The user raises a trailer's nose with this hand crank.

- It is welded into a boss on top of the lifting screw: a level 11.5 mm hole, right through a diameter of 23.8 mm.
- The screw needs up to 5.1 N·m. The hand should not have to push with more than 60 N, though a careless user may push with 200 N.
- A knob with an 11.5 mm bore spins on the crank's upright end and takes up the top 21.8 mm. Below it sits a welded ring, 3 mm thick with an 11.5 mm bore.
- An M5 x 8 screw with a 1.2 mm washer holds the knob from above.
- Used outdoors with gloves, 1,000 a year.

A single bent rod gives arm and knob spindle in one piece. I use 11.1 mm S355 rod, which slips into the boss and carries the knob directly.

The arm's radius is 108 mm, so 5.1 N·m takes 47 N at the hand. A 200 N push bends the rod at the boss with about 19 N·m, or 143 MPa.

The end turns up through a 17 mm bend and rises 42 mm above the arm. That leaves 25 mm of straight rod, just enough for the knob and the ring below it. At the other end the rod runs 10 mm past the screw's axis and stops about 2 mm inside the boss, which leaves a pocket for weld. The top is tapped M5, 12 mm deep, after bending.

The part in CadQuery (millimetres):

```python
"""Crank."""

import cadquery as cq

crank_d = 11.112
crank_bend = 17
crank_r = 108
crank_rise = 42
knob_screw = 5
knob_tap = 12
knob_core = 4.2
knob_drill = 14.5

crank_path = (
    cq.Workplane("XZ")
    .moveTo(-10, 0)
    .lineTo(crank_r - crank_bend, 0)
    .tangentArcPoint((crank_r, crank_bend), relative=False)
    .lineTo(crank_r, crank_rise)
)

result = (
    cq.Workplane("YZ", origin=(-10, 0, 0))
    .circle(crank_d / 2)
    .sweep(crank_path)
    .faces(">Z")
    .workplane(centerOption="CenterOfMass")
    .cboreHole(knob_core, knob_screw, knob_tap, knob_drill)  # tapped
)
```
